This is the swinging half of the joint in a drone's folding arm. x runs outward along the arm from the hinge pin, y is sideways, z up.

- Pin: 6 mm, vertical, at x = 0, y = -31, in a fork with a 22.2 mm gap. The fork's floor is at y = -22.
- The fixed half fills the full round to x = 10, then y > 0 to x = 36. Its outside tapers from 45 mm at x = 21 to 42.6 mm at x = 35.
- A locking sleeve with the same taper inside, and an M42 × 1.5 thread, squeezes both halves together. Locked, its thread spans x = 40 to 77. It backs off 16.5 mm and must stop there.
- Outer tube: 35 mm outside, 33 mm bore, fixed for good.
- A 9.5 mm cable bundle passes through.
- Folds 110° clockwise from above, to a stop.
- Rotor pull: 125 N up at x = 497.
- Outdoors, with spray and grit.
- 1,200 a year.

The joint must carry 125 × 0.497 = 62 N m at the pin without play, so this half completes the fixed half's cone. It is cut away where y > 0, up to x = 36.1. The sleeve then wedges two half-rounds into one closed ring.

A barrel with an eye at its side is a keyhole shape. I saw it from a 6061-T6 extrusion, then turn cone, thread and socket in one chucking so that they share an axis. The lap and knuckle are milled.

The knuckle is 22 mm high, with 0.1 mm of play on each side in the fork. A small heel on it meets the fork's floor at 110°.

The male thread runs from x = 40 to 62, so 5.5 mm stays engaged with the sleeve backed off. The socket is 65 mm deep and 35.3 mm in bore, leaving 0.15 mm all round for epoxy. Rivet holes at x = 97.5 lie on the neutral axis, and a rivet's head stops the sleeve. Edges that the cables cross are broken by 1 mm.

The part in CadQuery (millimetres):

```python
"""Hinge arm. The other half of the lap, the sleeve's thread and a socket into which the outer tube is bonded and riveted."""

import math

import cadquery as cq

LEAD_IN = 0.5                   # at the mouth of the pin's hole
RIVET_D = 4.1
RIVET_HEAD = 8
PIN_Y = -31
PIN_D = 6
FOLD = 110
TUBE_D = 35
HINGE_D = 45
ARM_BORE = 33
EAR_R = 10
KNUCKLE_R = 8.5
KNUCKLE_Z = 11
SLOT_Y = -22
HINGE_PLAY = 0.1
HEEL_R, HEEL_AT = 1.5, 7.5
CONE_FROM, CONE_TO, CONE_D, TONGUE_END = 21, 35, 42.6, 36
LOCK_THREAD, LOCK_PITCH, RELIEF_D, THREAD_FROM, THREAD_TO = 42, 1.5, 39.6, 40, 62
SOCKET_D, TUBE_STOP, SOCKET_END, TUBE_SEAT = 40, 48, 113, TUBE_D + 0.3
SLEEVE_L = 54.5
SLEEVE_DRAW = 1.5
LOCK_TURNS = 11
SOCKET_RIVET = CONE_FROM + SLEEVE_DRAW + SLEEVE_L + LOCK_TURNS * LOCK_PITCH + RIVET_HEAD / 2      # its head stops the sleeve
EDGE_BREAK = 1


HINGE_ARM_SKIN = [(CONE_FROM, HINGE_D / 2), (CONE_TO, CONE_D / 2), (TONGUE_END + 1, CONE_D / 2), (TONGUE_END + 1, RELIEF_D / 2), (THREAD_FROM, RELIEF_D / 2),
                  (THREAD_FROM, LOCK_THREAD / 2), (THREAD_TO - 1, LOCK_THREAD / 2), (THREAD_TO, SOCKET_D / 2), (SOCKET_END - 0.8, SOCKET_D / 2), (SOCKET_END, SOCKET_D / 2 - 0.8)]


def on_circle(center, radius, angle):
    """The point of a circle at an angle in radians."""
    return center[0] + radius * math.cos(angle), center[1] + radius * math.sin(angle)


def knuckle_outline():
    """The eye round the pin, with a heel that meets the floor of the fork at the end of the fold."""
    fold = math.radians(FOLD)
    x, y = -HEEL_AT, SLOT_Y - PIN_Y - HEEL_R
    dx = x * math.cos(fold) - y * math.sin(fold)
    dy = x * math.sin(fold) + y * math.cos(fold)
    pin, heel = (0, PIN_Y), (dx, PIN_Y + dy)
    corner = (CONE_FROM, PIN_Y - KNUCKLE_R)

    # angles at which the straight sides touch the heel
    to_corner = (corner[0] - heel[0], corner[1] - heel[1])
    below = math.atan2(to_corner[1], to_corner[0]) - math.acos(HEEL_R / math.hypot(*to_corner))
    behind = math.atan2(dy, dx) - math.acos((KNUCKLE_R - HEEL_R) / math.hypot(dx, dy))

    return (
        cq.Workplane("XY")
        .moveTo(0, PIN_Y + KNUCKLE_R)
        .lineTo(CONE_FROM, PIN_Y + KNUCKLE_R)
        .lineTo(*corner)
        .lineTo(*on_circle(heel, HEEL_R, below))
        .threePointArc(on_circle(heel, HEEL_R, (below + behind) / 2), on_circle(heel, HEEL_R, behind))
        .lineTo(*on_circle(pin, KNUCKLE_R, behind))
        .threePointArc(on_circle(pin, KNUCKLE_R, (behind + 2 * math.pi + math.pi / 2) / 2), (0, PIN_Y + KNUCKLE_R))
        .close()
    )


rear = EAR_R + HINGE_PLAY
arm = (
    cq.Workplane("XY")
    .polyline([(rear, HINGE_D / 2), *HINGE_ARM_SKIN, (SOCKET_END, TUBE_SEAT / 2 + 0.5), (SOCKET_END - 0.5, TUBE_SEAT / 2), (TUBE_STOP, TUBE_SEAT / 2),
               (TUBE_STOP, ARM_BORE / 2), (rear + EDGE_BREAK, ARM_BORE / 2), (rear, ARM_BORE / 2 + EDGE_BREAK)])
    .close()
    .revolve(360, (0, 0, 0), (1, 0, 0))
)
arm = arm.cut(
    cq.Workplane("XY", origin=(HINGE_PLAY - TONGUE_END, 0, 0))
    .box(2 * TONGUE_END, HINGE_D, 2 * HINGE_D, centered=(False, False, True))
)
arm = arm.union(
    cq.Workplane("XY", origin=(rear, -ARM_BORE / 2 - 2 * EDGE_BREAK - KNUCKLE_R, 0))
    .box(CONE_FROM - rear, KNUCKLE_R, 2 * KNUCKLE_Z, centered=(False, False, True))
)
arm = arm.union(knuckle_outline().extrude(KNUCKLE_Z, both=True))
arm = (
    arm.copyWorkplane(cq.Workplane("XY", origin=(0, PIN_Y, KNUCKLE_Z)))
    .cskHole(PIN_D + 0.05, PIN_D + 0.05 + 2 * LEAD_IN, 90)
)
arm = (
    arm.copyWorkplane(cq.Workplane("XZ", origin=(SOCKET_RIVET, -SOCKET_D, 0)))
    .hole(RIVET_D, 2 * SOCKET_D)
)

result = arm
```
